To know how far a wearer's knee is bent, a controller reads a strip that stretches with the front of a pair of knit trousers. This is the outermost strip. It runs from 25 mm below the knee's axis, 40° round from the front, to 97 mm below it, 52° round: about 75 mm from end to end. A woven tab, 18 by 15 mm and 0.5 mm thick, is centred on each end and sewn to the knit; the strip is bonded to the half that lies under it. A lead 1 mm thick comes to the strip's outer face, 2 mm below its upper end. The knee bends from 0° to 65° at up to 400°/s. The strip must stretch with little force and stand sweat. Five a year.

A strip that is read by its stretch must be much softer than what it lies on. I use cast silicone laminated with conductive knit, which works as a capacitor: when it stretches it gets longer and thinner, and its capacitance rises.

The laminate is 1.5 mm thick. I cut it 11 mm wide and coat its edges with 0.5 mm of silicone. That makes a plain strip 12 mm wide, which leaves 1.5 mm of the 15 mm tab bare on each side. Stitches would tear silicone, so the strip has no holes; its ends are bonded over 9 mm of each tab, and the tabs take the thread. It lies 0.5 mm off the knit, at the height of the tabs, and follows the curve of the leg. Its width is constant, so the stretch spreads evenly over the length between the tabs.

The coat is there for the sweat: the cut bares the conductive knit at the edges, where sweat can bridge the capacitor's two layers and spoil the reading. It goes on once the lead is joined, along both sides, over both ends and over the lead's joint, and it stretches with the strip. The laminate is cut 1 mm shorter than the strip, to make room for it at the ends. Round a laminate 12 mm wide, the same coat would make the strip 13 mm wide and leave only 1 mm of the tab bare on each side.

The part in CadQuery (millimetres):

```python
"""Outer knee sensor. A capacitive strip of silicone and conductive knit that stretches below the kneecap and to its outside. Its ends are bonded to woven tabs, which take the stitches. z runs up the right leg, and the knee's axis lies at z = 495."""

import math
import cadquery as cq

LEFT, RIGHT = 1, -1  # the wearer faces -y
LEG_ROWS = [(110, 108, 186, -45, 43, 0, 2.1), (175, 105, 188, -42, 51, 0, 2.1), (240, 97, 192, -42, 60, 0, 2.1),
            (310, 79, 195, -46, 69, 0, 2.1), (375, 73, 196, -49, 75, 0, 2.1), (430, 69, 192, -52, 73, 0, 2.1),
            (480, 62, 183, -59, 68, 0, 2.1), (530, 53, 178, -71, 68, 0, 2.1), (580, 43, 177, -81, 73, 0, 2.1),
            (630, 30, 178, -89, 79, 0, 2.1), (680, 6, 180, -97, 83, 0, 2.1), (750, -38, 185, -108, 88, 0, 2.2),
            (815, -84, 185, -116, 101, 0, 2.2), (870, -126, 178, -118, 109, 0, 2.3), (930, -158, 164, -113, 104, 0, 2.3)]
SENSOR_W, SENSOR_RUNS = 12, [((470, -40), (398, -52)), ((484, -18), (393, -18)), ((482, 7), (397, 12))]
SENSOR_TAB = (18, 15, 0.5)  # half of it lies under a sensor's end
THICK = 1.5
sind = lambda a: math.sin(math.radians(a))
cosd = lambda a: math.cos(math.radians(a))


def sided(rows, side):
    return rows if side == LEFT else [(r[0], -r[2], -r[1], *r[3:]) for r in rows]


def row_at(rows, s):
    """The row at station s, on a curve that passes through the rows and never overshoots them."""
    k = min(max(sum(r[0] <= s for r in rows) - 1, 0), len(rows) - 2)
    rate = lambda i: [(q - p) / (rows[i + 1][0] - rows[i][0]) for p, q in zip(rows[i], rows[i + 1])]
    slope = lambda i: [2 * p * q / (p + q) if p * q > 0 else 0 for p, q in zip(rate(max(i - 1, 0)), rate(min(i, len(rows) - 2)))]
    h = rows[k + 1][0] - rows[k][0]
    t = (s - rows[k][0]) / h
    return [(1 + 2 * t) * (1 - t) ** 2 * a + t * (1 - t) ** 2 * h * p + t * t * (3 - 2 * t) * b + t * t * (t - 1) * h * q
            for a, b, p, q in zip(rows[k], rows[k + 1], slope(k), slope(k + 1))]


def skin(rows, s, angle, lift=0.0):
    """The point at station s, so many degrees round from the front (90: toward +x), lifted off the form."""
    _, x0, x1, y0, y1, mid, n = row_at(rows, s)
    u, v = sind(angle), -cosd(angle)
    r = (abs(u) ** n + abs(v) ** n) ** (-1 / n)
    point = cq.Vector((x0 + x1) / 2 + (x1 - x0) / 2 * r * u, mid + r * v * (y1 - mid if v > 0 else mid - y0), s)
    return point + facing(rows, s, angle) * lift if lift else point


def facing(rows, s, angle):
    """The outward normal of the form."""
    return (skin(rows, s, angle + 0.5) - skin(rows, s, angle - 0.5)).cross(skin(rows, s + 1, angle) - skin(rows, s - 1, angle)).normalized()


class Stop:
    def __init__(self, at, up):
        self.at, self.up = at, up


class Rib:
    """A straight line across a strap."""

    def __init__(self, at, across, up, half):
        self.at, self.across, self.up, self.half = at, across, up, half


def slant(axis, way):
    return axis.dot(way) / axis.cross(way).Length


def lying(rows, places, lift, thick):
    """The stops of a strap that touches a form at the places (station, angle)."""
    touch = lambda s, a: skin(rows, s, a, lift + thick / 2)
    stops = [Stop(touch(*places[0]), facing(rows, *places[0]))]
    for a, b in zip(places, places[1:]):
        middle = [(p + q) / 2 for p, q in zip(a, b)]
        up, chord = facing(rows, *middle), (touch(*a) + touch(*b)) * 0.5
        stops.append(Stop(chord + up * (2 * (touch(*middle) - chord).dot(up)), facing(rows, *b)))
    return stops + [Stop(touch(*places[-1]), stops[-1].up)]


def fold_lines(stops, width):
    """Flat webbing only bends, about straight lines: gives that line at each stop, and the way each leg's face looks."""
    legs = [b.at - a.at for a, b in zip(stops, stops[1:])]
    ways = [leg.normalized() for leg in legs]
    ups = [(stops[0].up - ways[0] * stops[0].up.dot(ways[0])).normalized()]
    axes = [ups[0].cross(ways[0])]
    for k, stop in enumerate(stops[1:-1], 1):
        before, after, across = ways[k - 1], ways[k], ups[-1].cross(ways[k - 1])
        squared = 1 if k + 1 == len(legs) else 0.7  # the next fold may lean the same way
        choice = [across * cosd(skew) + before * sind(skew) for skew in range(-78, 79)]
        crowding = lambda axis: width * max(abs(slant(axis, before) - slant(axes[-1], before)) / legs[k - 1].Length, abs(slant(axis, after)) / legs[k].Length * squared)
        axis = max(choice, key=lambda axis: abs(after.cross(axis).normalized().dot(stop.up.normalized())) - 0.0007 * crowding(axis) ** 2 - max(crowding(axis) - 1.2, 0))
        axes.append(axis * math.copysign(1, axis.dot(across)))
        ups.append(after.cross(axes[-1]).normalized())
    return axes + [ups[-1].cross(ways[-1])], ups


def run_of(stops, width, thick):
    """Lays webbing along the stops: gives its stretches, each a list of ribs."""
    legs = [b.at - a.at for a, b in zip(stops, stops[1:])]
    ways = [leg.normalized() for leg in legs]
    axes, ups = fold_lines(stops, width)

    def room(k, end):
        """How far the fold at one end of leg k may reach along it."""
        free = legs[k].Length - width / 2 * abs(slant(axes[k], ways[k]) - slant(axes[k + 1], ways[k])) - 1.3 * thick
        other = 2 * k + 1 - end
        if 0 < other < len(legs):
            free = free / 2
        return free / math.hypot(1, slant(axes[end], ways[k]))

    last = Rib(stops[0].at, axes[0], ups[0], width / 2)
    stretches = []
    for k in range(1, len(legs)):
        axis, up = axes[k], ups[k - 1]
        turn = math.atan2(-ups[k].dot(axis.cross(up)), ups[k].dot(up)) or 1e-7
        back = min(room(k - 1, k), room(k, k))
        assert back > 0, f"folds cross at stop {k}"
        radius, ahead, leans = back / abs(math.tan(turn / 2)), axis.cross(up), [slant(axis, way) for way in ways[k - 1: k + 1]]
        start = stops[k].at - (ahead + axis * leans[0]) * back
        ribs = []
        for t in (0, 0.25, 0.5, 0.75, 1):
            drift, lean = back * (leans[0] * (2 * t - t * t) + leans[1] * t * t), leans[0] * (1 - t) + leans[1] * t
            at = start + (ahead * math.sin(abs(turn) * t) + up * math.copysign(1 - math.cos(turn * t), turn)) * radius + axis * drift
            ribs.append(Rib(at, axis, up * math.cos(turn * t) - ahead * math.sin(turn * t), width / 2 * math.hypot(1, lean)))
        touching = (ribs[0].at - last.at).Length < 0.3 * thick
        stretches += [[last, *ribs[1:]]] if touching else [[last, ribs[0]], ribs]
        last = ribs[-1]
    return stretches + [[last, Rib(stops[-1].at, axes[-1], ups[-1], width / 2)]]


def strap(stops, width, thick):
    """A strap: its section swept from rib to rib."""
    stretches = run_of(stops, width, thick)
    corners = lambda r: [r.at + r.across * (r.half * i) + r.up * (thick / 2 * j) for i, j in ((-1, -1), (1, -1), (1, 1), (-1, 1))]
    ends = (stretches[0][0], stretches[-1][-1])
    faces = [cq.Face.makeFromWires(cq.Wire.makePolygon(corners(r), close=True)) for r in ends]
    for ribs in stretches:
        rails = [cq.Edge.makeSpline(list(points), parameters=list(range(len(ribs)))) for points in zip(*map(corners, ribs))]
        faces += [cq.Face.makeRuledSurface(rails[k - 1], rails[k]) for k in range(4)]
    return cq.Workplane(obj=cq.Solid.makeSolid(cq.Shell.makeShell(faces)))


RIGHT_LEG = sided(LEG_ROWS, RIGHT)
k = 0

(s0, a0), (s1, a1) = SENSOR_RUNS[k]

# Drawn with its coat: the laminate is cut 11 wide and 1 short, and gets 0.5 of silicone on its cut edges. The coat over the lead's joint isn't drawn

result = strap(lying(RIGHT_LEG, [(s0 + (s1 - s0) * t / 3, a0 + (a1 - a0) * t / 3) for t in range(4)], SENSOR_TAB[2], THICK), SENSOR_W, THICK)
```
